Fixed half of the joint that folds a drone's spray boom and feeds it. Datum: pivot axis and joint plane; x outward, y up.

- Crossbar: 25 mm, ends at x = -33, with a 5 mm cross pin at x = -46.
- Pivot pin: 14 mm, waisted to 11 mm within 7.9 mm of the joint plane; its head bears 18 mm from that plane. A 14 × 2 mm O-ring seals it.
- Inlet: M10 × 1 elbow from below, seated at y = -26, 7.5 mm from the plane.
- Lock: M12 × 1.5 plunger parallel to the pivot at (21, -22), seated 12.6 mm from the plane.
- The moving half seals against a 28 mm face and swings up 117°, with a stop at each end. Spread, its heel lies just under y = 0, from x = -10 to -25; its neck is 22 mm deep.
- 4.5 bar, 15 L/min of fertiliser; 7 N m from the boom.
- 400 a year.

Wet fertiliser under pressure settles the material: 316 stainless. Socket, eye, inlet and lock ear point in different directions, so the body is investment cast, and only the sealing face, bores and threads are cut.

The liquid enters by a 7 mm passage, where 15 L/min runs at 6.5 m/s. If that hole met the pin directly, the pin would choke it. It opens instead into a 19 mm gallery, 7.4 mm wide, which leads the flow round the pin's waist from both sides. A groove 13.2 mm from the joint plane holds the O-ring outside the gallery.

The 28 mm sealing face stands 0.57 mm proud of the rest, so only it rubs on the moving half's face. One block reaches across the joint plane and makes both stops: its underside meets the heel when the boom is spread, its slanted end the neck at 117°.

The lock sits 30 mm from the pivot, so 7 N m loads it with 230 N. The bar's socket is 25 mm deep with a 3 mm wall.

The part in FreeCAD (millimetres):

```python
"""Swivel body."""

import math
import FreeCAD as App
import Part
from FreeCAD import Vector

GLUE_GAP = 0.1
PLUNGER_THREAD = (12, 1.5, 11.5)
LOCK_BOSS = 19
BAR_D = 25
BOOM_FOLD = 117
SWIVEL_R, SWIVEL_T, SWIVEL_NECK, SWIVEL_PIN_D = 16, 18, 11, 14
SWIVEL_RELIEF = 0.6
SWIVEL_FACE_D = 28
SWIVEL_GAP = 0.03
SWIVEL_START, SWIVEL_FLOOR, SWIVEL_END = 27, 33, 58
INLET_R = 26
INLET_Z = -7.5
INLET_THREAD = (10, 1)
SWIVEL_PIN_X = 46
BOOM_LOCK, BOOM_LOCK_SEAT = (21, -22), 12.6
UP, DOWN = Vector(0, 0, 1), Vector(0, 0, -1)


def prism(corners, span):
    """Extrudes a list of corners between two heights."""
    points = [Vector(x, y, span[0]) for x, y in corners]
    face = Part.Face(Part.makePolygon(points + points[:1]))
    return face.extrude(Vector(0, 0, span[1] - span[0]))


def block(x, y, z):
    return Part.makeBox(x[1] - x[0], y[1] - y[0], z[1] - z[0], Vector(x[0], y[0], z[0]))


def rod(at, along, d, length):
    return Part.makeCylinder(d / 2, length, at, along)


def hole(at, along, d, depth):
    """One drilled hole; depth is that of the full diameter."""
    tip = Part.makeCone(d / 2, 0, d / 2 / math.tan(math.radians(59)), at + along * depth, along)
    return rod(at - along * 0.5, along, d, depth + 0.5).fuse(tip)


def tapped(at, along, size, length, pitch):
    """A hole that is threaded over length, with room for the tap's lead."""
    thread = rod(at - along * 0.5, along, size, length + 0.5)
    return thread.fuse(hole(at, along, size - pitch, length + 2 * pitch))


def about(centre, degrees, point):
    """A plane point turned counter-clockwise about a centre."""
    u, v = point[0] - centre[0], point[1] - centre[1]
    c, s = math.cos(math.radians(degrees)), math.sin(math.radians(degrees))
    return centre[0] + u * c - v * s, centre[1] + u * s + v * c


def strip(a, b, width):
    """The corners of a rib from a to b."""
    n = Vector(a[1] - b[1], b[0] - a[0], 0).normalize() * (width / 2)
    return [(a[0] + n.x, a[1] + n.y), (a[0] - n.x, a[1] - n.y), (b[0] - n.x, b[1] - n.y), (b[0] + n.x, b[1] + n.y)]


def section(x, half_width, bottom):
    """A rectangle across the neck, from bottom up to the middle plane."""
    return Part.makePolygon([
        Vector(x, -half_width, bottom),
        Vector(x, half_width, bottom),
        Vector(x, half_width, 0),
        Vector(x, -half_width, 0),
        Vector(x, -half_width, bottom),
    ])


SPRING_PIN_D = 5
BAR_SEAT = BAR_D + 2 * GLUE_GAP
SWIVEL_PASSAGE = (7, 6.4)
SWIVEL_GALLERY_D, SWIVEL_GALLERY_Z = 19, (3, 10.4)  # each half's passage opens into a gallery round the pin, as in a banjo
HEEL_H = 12


def swivel_half(seat):
    """An eye beside the middle plane, on a neck and a tube socket, with an ear for the lock."""
    outward = Vector(-1, 0, 0)
    level = (-SWIVEL_T, -SWIVEL_RELIEF)
    ear = (-BOOM_LOCK_SEAT, -SWIVEL_RELIEF)
    face = rod(Vector(0, 0, -SWIVEL_GAP), DOWN, SWIVEL_FACE_D, 2)
    body = face.multiFuse([
        rod(Vector(0, 0, level[0]), UP, 2 * SWIVEL_R, level[1] - level[0]),
        block((-SWIVEL_START, 0), (-SWIVEL_NECK, SWIVEL_NECK), level),
        Part.makeLoft([section(-SWIVEL_START, SWIVEL_NECK, -SWIVEL_T), section(-SWIVEL_FLOOR - 6, 6, -11)], True, True),
        rod(Vector(-SWIVEL_START, 0, 0), outward, seat + 6, SWIVEL_END - SWIVEL_START),
        prism(strip((0, 0), BOOM_LOCK, LOCK_BOSS), ear),
        rod(Vector(*BOOM_LOCK, ear[0]), UP, LOCK_BOSS, ear[1] - ear[0]),
    ]).removeSplitter()

    body = body.cut(rod(Vector(-SWIVEL_START - 3, 0, 0), outward, seat - 3, SWIVEL_END - SWIVEL_START - 3))
    body = body.cut(rod(Vector(-SWIVEL_FLOOR, 0, 0), outward, seat, SWIVEL_END - SWIVEL_FLOOR))
    return body.cut(Part.makeCone(seat / 2, seat / 2 + 0.6, 0.6, Vector(-SWIVEL_END + 0.6, 0, 0), outward))


def swivel_holes():
    """The fixed half has the inlet, the lock's thread and the crossbar's pin."""
    inlet, inward = Vector(0, -INLET_R, INLET_Z), Vector(0, 1, 0)
    return [
        tapped(inlet, inward, INLET_THREAD[0], 9, INLET_THREAD[1]),
        hole(inlet, inward, SWIVEL_PASSAGE[0], INLET_R - 2),
        tapped(Vector(*BOOM_LOCK, -BOOM_LOCK_SEAT), UP, PLUNGER_THREAD[0], BOOM_LOCK_SEAT + 2.5, PLUNGER_THREAD[1]),
        hole(Vector(-SWIVEL_PIN_X, 0, -BAR_SEAT / 2 - 3), UP, SPRING_PIN_D, BAR_SEAT + 7),
    ]


def swivel_body_casting():
    """Its block stops the boom at both ends."""
    folded = [about((0, 0), BOOM_FOLD, (t, SWIVEL_NECK)) for t in (14, 24)]
    heel = [(-SWIVEL_R - 1, 0), *folded, (-SWIVEL_START - 2, 14), (-SWIVEL_START - 2, 0)]
    return swivel_half(BAR_SEAT).multiFuse([
        block((-8, 8), (-INLET_R, 0), (-SWIVEL_T, -SWIVEL_RELIEF)),
        prism(heel, (-HEEL_H, HEEL_H)),
    ]).removeSplitter()


def swivel_bore(depth=SWIVEL_T + 2):
    """Its mouth is countersunk as a lead-in for the seal and the pin."""
    mouth = Vector(0, 0, -SWIVEL_T)
    return [
        hole(mouth, UP, SWIVEL_PIN_D, depth),
        Part.makeCone(SWIVEL_PIN_D / 2 + 0.6, SWIVEL_PIN_D / 2, 0.6, mouth, UP),
    ]


SEAL_Z = 13.2
SEAL_GROOVE = (17.1, 2.6)

half = swivel_body_casting()
for cutter in [*swivel_bore(), *swivel_holes()]:
    half = half.cut(cutter)
half = half.cut(rod(Vector(0, 0, -SEAL_Z - SEAL_GROOVE[1] / 2), UP, SEAL_GROOVE[0], SEAL_GROOVE[1]))
half = half.cut(rod(Vector(0, 0, -SWIVEL_GALLERY_Z[0]), DOWN, SWIVEL_GALLERY_D, SWIVEL_GALLERY_Z[1] - SWIVEL_GALLERY_Z[0]))

result = half.removeSplitter()
Part.show(result)
```
